A servo motor has two round cable sockets on square flanges, and three flat joints beneath them have to keep out coolant and dust to IP65. Design one seal that serves all three.

Measured from the socket's axis:
- The socket flange is 35 mm square with its corners cut off by 2 mm.
- The socket's body, 27 mm across, passes through two of the joints; only its leads pass through the third.
- Four M3 screws pass through on a 27 mm square.
- The metal against the seal has an opening of 28 to 30.5 mm, depending on the joint.

Both faces are flat and painted or plated. Once the screws are tight, the faces stand 0.8 mm apart. Nothing moves in service, but oil mist is always present. We need 150,000 a year.

The joint closes to 0.8, so I take a sheet 1 mm thick: a squeeze of 20%, enough to follow paint and small dents. Nitrile rubber stands the oil.

The outline copies the socket's flange, 35 square with 2 mm corners, so nothing sticks out to be torn and the fitter sees at once that it lies true. The middle hole is 28, which clears the 27 body by 0.5 all round. That leaves a band 3.5 wide at the narrowest place. Over the widest opening, 30.5, there is still 2.25 of rubber on metal.

The screw holes are 3.2, close to the M3 screws, so the screws also locate the gasket. They leave 2.4 of rubber to the outer edge.

A flat shape with only through holes is cut in one stroke on a steel-rule die. It has no top or bottom, so it can't be fitted wrongly.

The part in FreeCAD (millimetres):

```python
"""Socket gasket."""

import FreeCAD as App
import Part
from FreeCAD import Vector

SOCKET = 35
SOCKET_SCREWS = 27
SOCKET_CORNER = 3
SOCKET_HOLE = 28
GASKET_T = 1
SOCKET_HOLES = [(i * SOCKET_SCREWS / 2, k * SOCKET_SCREWS / 2) for i in (1, -1) for k in (1, -1)]


def discs(centres, d):
    return [Part.makeCylinder(d / 2, GASKET_T, Vector(x, y, 0)) for x, y in centres]


def socket_outline():
    a = SOCKET / 2
    b = a - (SOCKET_CORNER - 1)
    points = [(a, -b), (a, b), (b, a), (-b, a), (-a, b), (-a, -b), (-b, -a), (b, -a)]
    points.append(points[0])
    return Part.Face(Part.makePolygon([Vector(x, y, 0) for x, y in points]))


gasket = socket_outline().extrude(Vector(0, 0, GASKET_T))
gasket = gasket.cut(discs([(0, 0)], SOCKET_HOLE))
gasket = gasket.cut(discs(SOCKET_HOLES, 3.2))

result = gasket
Part.show(result)
```
